Grippers bolt onto this part, the turning output of a robot's last joint. Heights run up from the tool face, along the joint's axis.

1. The face follows ISO 9409-1-50-4-M6: four M6 threads on Ø50, a Ø31.5 centring recess and a 6 mm pin hole on Ø50.
2. The output bearing's inner ring, bore Ø42, has its face at 49 mm and eight M3 threads on Ø50.
3. The gear's boss has its face at 55 mm: a Ø17.4 bore, eight M4 threads on Ø24 and four 3 mm pins on Ø28.
4. A Ø15 cable tube is bonded in the centre.
5. A seal 4 mm wide runs on Ø72, just above the fixed housing's end at 44 mm.
6. An 8 mm disc with the tool's connectors sits in the recess, 20 mm up, and is clamped from the side.
7. Loads are 10 kg, and 100 N m peak in turning or tilting.
8. 360 a year.

Nearly every interface is round and must run true to one axis, so the flange is turned from 7075-T6 in two chuckings, then drilled and reamed. The strong alloy suits M6 threads that are used at each change of gripper. The seal runs on the bare metal, whose wear is to be tested.

The M3 screws to the bearing and the tool's M6 threads share the Ø50 circle. I turn the M3 pattern by 22.5°, so that each screw falls between the tool's holes, and reach the screws through deep 6 mm counterbores from the tool face. Under 100 N m of tilt the most loaded takes 2 × 100 / (8 × 0.025) = 1 kN.

The recess goes 45 mm deep, to a 10 mm floor that carries the gear's screws and pins. Its Ø31.5 just passes the M4 heads on Ø24. A side thread for an M4 set screw clamps the connector disc.

Outside, the flange steps from Ø82 under the housing through Ø74 to Ø63 at the tool.

The model, in FreeCAD:

```python
"""Tool flange."""

import math
import FreeCAD as App
import Part
from FreeCAD import Vector

JOINT_GAP = 1  # between a housing and its output flange
SLIP = 0.04
BOND = 0.08

# The small joint
out, branch_r, collar = 72, 41, 10
screws = 8
gear_r, seal_w, cross_split, cross_bore = 40, 4, 30, 21
ring_m, inner_screw = 3, 16
boss_z, boss_circle, boss_m = -61, 12, 4
pin_d, pin_circle, flange_t = 3, 14, 10
tube_r, tube_wall = 7.5, 1

face = -out - collar  # the output flange's shoulder, on which the next piece stops
cross_z = -out + seal_w + 1
inner_circle = (cross_split + cross_bore) // 2
tube_z = boss_z - flange_t + 2

TOOL_Z, TOOL_STEP_Z, TOOL_STEP_R = -116, -97, 37
TOOL_R, TOOL_CIRCLE, TOOL_RECESS_R = 31.5, 25, 15.75  # ISO 9409-1-50-4-M6
INSERT_Z = -96
INSERT_T = 8
PITCH = {6: 1}
TAP_DRILL = {6: 5}
CLEARANCE = {3: 3.4, 4: 4.5}
COUNTERBORE = {3: 6}
UP = Vector(0, 0, 1)
THROUGH = 1  # by which a through hole's cutter overshoots


def polar(r, angle, z=0.0):
    return Vector(r * math.cos(math.radians(angle)), r * math.sin(math.radians(angle)), z)


def spaced(count, offset=0.0):
    return [(k + offset) * 360 / count for k in range(count)]


def chamfered(points):
    """The corners of a profile; a third number at a corner is its chamfer."""
    corners = []
    for k, (r, z, *size) in enumerate(points):
        if not size:
            corners.append((r, z))
            continue
        for other in (points[k - 1], points[(k + 1) % len(points)]):
            reach = math.dist((r, z), other[:2])
            corners.append((r + (other[0] - r) * size[0] / reach, z + (other[1] - z) * size[0] / reach))
    return corners


def round_piece(points):
    """A solid of revolution from half its section, as (radius, z)."""
    corners = [Vector(r, 0, z) for r, z in chamfered(points)]
    section = Part.Face(Part.makePolygon(corners + corners[:1]))
    return section.revolve(Vector(0, 0, 0), UP, 360)


def drill_point(d):
    return d / 2 / math.tan(math.radians(59))


def counterbored(m, sink, depth):
    r, head_r = CLEARANCE[m] / 2, COUNTERBORE[m] / 2
    return round_piece([(0, 0), (head_r, 0), (head_r, sink), (r, sink), (r, depth), (0, depth)])


def tapped(m, length):
    """A thread of that length, drilled three pitches deeper."""
    d, depth = TAP_DRILL[m], length + 3 * PITCH[m]
    return round_piece([(0, 0), (m / 2, 0), (m / 2, length), (d / 2, length), (d / 2, depth), (0, depth + drill_point(d))])


def reamed(d, length):
    """The seat of a dowel that goes so far in."""
    depth = length + 1
    return round_piece([(0, 0), (d / 2, 0), (d / 2, depth), (0, depth + drill_point(d))])


PIN_ANGLES = spaced(4, 0.25)
TOOL_TURN = 22.5  # brings the gear's screws between the tool's


def flange_top():
    """The output flange's side toward the gear, from its collar to its bore: seal land, bearing seat, pilots."""
    land = gear_r - seal_w
    return [
        (branch_r, -out - JOINT_GAP, 0.5),
        (land, -out - JOINT_GAP),
        (land, cross_z - 0.5, 0.5),
        (cross_split - 1, cross_z - 0.5),
        (cross_split - 1, cross_z),
        (cross_bore - SLIP / 2, cross_z),
        (cross_bore - SLIP / 2, boss_z, 0.5),
        (tube_r + 1.2, boss_z),
        (tube_r + 1.2, boss_z + 2),
        (tube_r + BOND / 2, boss_z + 2, 0.3),
        (tube_r + BOND / 2, tube_z),
        (tube_r - tube_wall, tube_z),
    ]


def gear_holes():
    """The screws into the bearing, and the screws and four spring pins by which the flexspline drives the flange. The pilot alone centres it; the pins yield to their holes."""
    ring_z = cross_z - inner_screw + 2 * ring_m  # under the heads of the screws into the bearing
    floor, length = boss_z - flange_t - THROUGH, flange_t + 2 * THROUGH
    ring_hole = counterbored(ring_m, ring_z - TOOL_Z, cross_z - TOOL_Z + THROUGH)
    holes = [ring_hole.translated(polar(inner_circle, a + TOOL_TURN, TOOL_Z)) for a in spaced(screws)]
    holes += [Part.makeCylinder(CLEARANCE[boss_m] / 2, length, polar(boss_circle, a + TOOL_TURN, floor)) for a in spaced(8)]
    holes += [Part.makeCylinder(pin_d / 2, length, polar(pin_circle, a + TOOL_TURN, floor)) for a in PIN_ANGLES]
    return holes


def tool_flange_profile():
    floor = boss_z - flange_t
    return [
        (tube_r - tube_wall, floor),
        (TOOL_RECESS_R, floor),
        (TOOL_RECESS_R, TOOL_Z, 0.5),
        (TOOL_R, TOOL_Z, 1),
        (TOOL_R, TOOL_STEP_Z),
        (TOOL_STEP_R, TOOL_STEP_Z, 2.5),
        (TOOL_STEP_R, face - 3),
        (branch_r, face - 3, 2),
        *flange_top(),
    ]


def tool_flange_holes():
    set_screw = Part.makeCylinder(
        4 / 2,
        TOOL_STEP_R - TOOL_RECESS_R + 2 + THROUGH,
        Vector(0, TOOL_STEP_R + THROUGH, INSERT_Z + INSERT_T / 2),
        Vector(0, -1, 0),
    )  # holds the insert
    tool_screws = [tapped(6, 14).translated(polar(TOOL_CIRCLE, a, TOOL_Z)) for a in spaced(4, 0.5)]
    dowel = reamed(6, 8).translated(polar(TOOL_CIRCLE, 0, TOOL_Z))
    return gear_holes() + [set_screw] + tool_screws + [dowel]


def make_tool_flange():
    """The last joint's output, with the face of ISO 9409-1-50-4-M6. That face lies at z = -116, and z runs up from it toward the gear."""
    return round_piece(tool_flange_profile()).cut(tool_flange_holes())


result = make_tool_flange()
Part.show(result)
```
